Where a servo's flat lead leaves the case, this piece guards three 1.3 mm wires, lying side by side, from the edge of the wall and from sharp bending as the lead is handled. It sits in a notch 5.4 mm wide and 2.8 mm high, centred on the lead and formed between two case parts that close on it from above and below; the wall runs from the outer face, the datum, to 1.3 mm inside, where the room is 7.2 mm wide, and 10 mm is free outside. The servo is used in dry rooms, and 50,000 pieces a year are wanted.

A soft TPE moulding can be squeezed by the two case parts as they close, so it needs no glue. The neck is 3.2 mm high in a 2.8 mm notch, and this 0.4 mm squeeze grips the lead.

Flanges of 6.8 x 4.6 mm on both sides of the wall overlap the notch by 0.7 mm at the sides and 0.9 mm above and below, so a pull either way meets a shoulder. The inner flange is 1 mm thick and fits the 7.2 mm room. Outside, a 5.6 x 3.6 mm sleeve supports the wires for another 3.7 mm, and the whole stands out 5 mm.

One slot-shaped way of 3.9 x 1.3 mm holds the three wires flat. The mould parts along the lead, and a slide from the sleeve's end forms this way.

CAD program (CadQuery, mm):

```python
"""Grommet. Its origin is on the lead, in the outer face of the case."""

import cadquery as cq

EDGE_R = 0.3
WALL = 1.2
LAP_PLAY = 0.1
WIRE_D = 1.3
FLANGE_W, FLANGE_H, FLANGE_T, SLEEVE_W, SLEEVE_H, SLEEVE_L, GROMMET_R = 6.8, 4.6, 1.3, 5.6, 3.6, 3.7, 0.6
SLEEVE_R, SLEEVE_BLEND, SLEEVE_SEAM = 1.1, 0.18, 0.12
NOTCH_W, NOTCH_H, NOTCH_SQUEEZE, INNER_FLANGE_T = 5.4, 2.8, 0.4, 1  # the notch squeezes the grommet on to the lead


def grommet_bore(start, length):
    """The way for the three wires, side by side."""
    return cq.Workplane("XZ").workplane(offset=start).slot2D(3 * WIRE_D, WIRE_D).extrude(length)


flange_outline = cq.Sketch().rect(FLANGE_W, FLANGE_H).vertices().fillet(GROMMET_R)
sleeve_outline = cq.Sketch().rect(SLEEVE_W, SLEEVE_H).vertices().fillet(SLEEVE_R)

sleeve = cq.Workplane("XZ").workplane(offset=FLANGE_T).placeSketch(sleeve_outline).extrude(SLEEVE_L)
shoulder = cq.selectors.BoxSelector(
    (-SLEEVE_W / 2 - 0.1, -FLANGE_T - 0.1, -SLEEVE_H / 2 - 0.1),
    (SLEEVE_W / 2 + 0.1, -FLANGE_T + 0.1, SLEEVE_H / 2 + 0.1),
)
grommet = (
    cq.Workplane("XZ")
    .placeSketch(flange_outline)
    .extrude(FLANGE_T)
    .faces("<Y")
    .edges()
    .fillet(EDGE_R)
    .union(sleeve)
    .edges(shoulder)
    .fillet(SLEEVE_BLEND)
    .faces("<Y")
    .edges()
    .fillet(EDGE_R)
)

seam = (  # the seam along both sides
    cq.Workplane("XZ")
    .workplane(offset=FLANGE_T)
    .rarray(SLEEVE_W, 1, 2, 1)
    .polygon(4, 2 * SLEEVE_SEAM)
    .extrude(SLEEVE_L - EDGE_R - SLEEVE_SEAM)
)
notch = cq.Workplane("XZ").rect(NOTCH_W, NOTCH_H + NOTCH_SQUEEZE).extrude(-WALL - LAP_PLAY)
inner_flange = (
    cq.Workplane("XZ")
    .workplane(offset=-WALL - LAP_PLAY)
    .placeSketch(flange_outline)
    .extrude(-INNER_FLANGE_T)
)

result = (
    grommet.union(seam)
    .union(notch)
    .union(inner_flange)
    .cut(grommet_bore(-2 * WALL, 2 * WALL + FLANGE_T + SLEEVE_L))
)
```
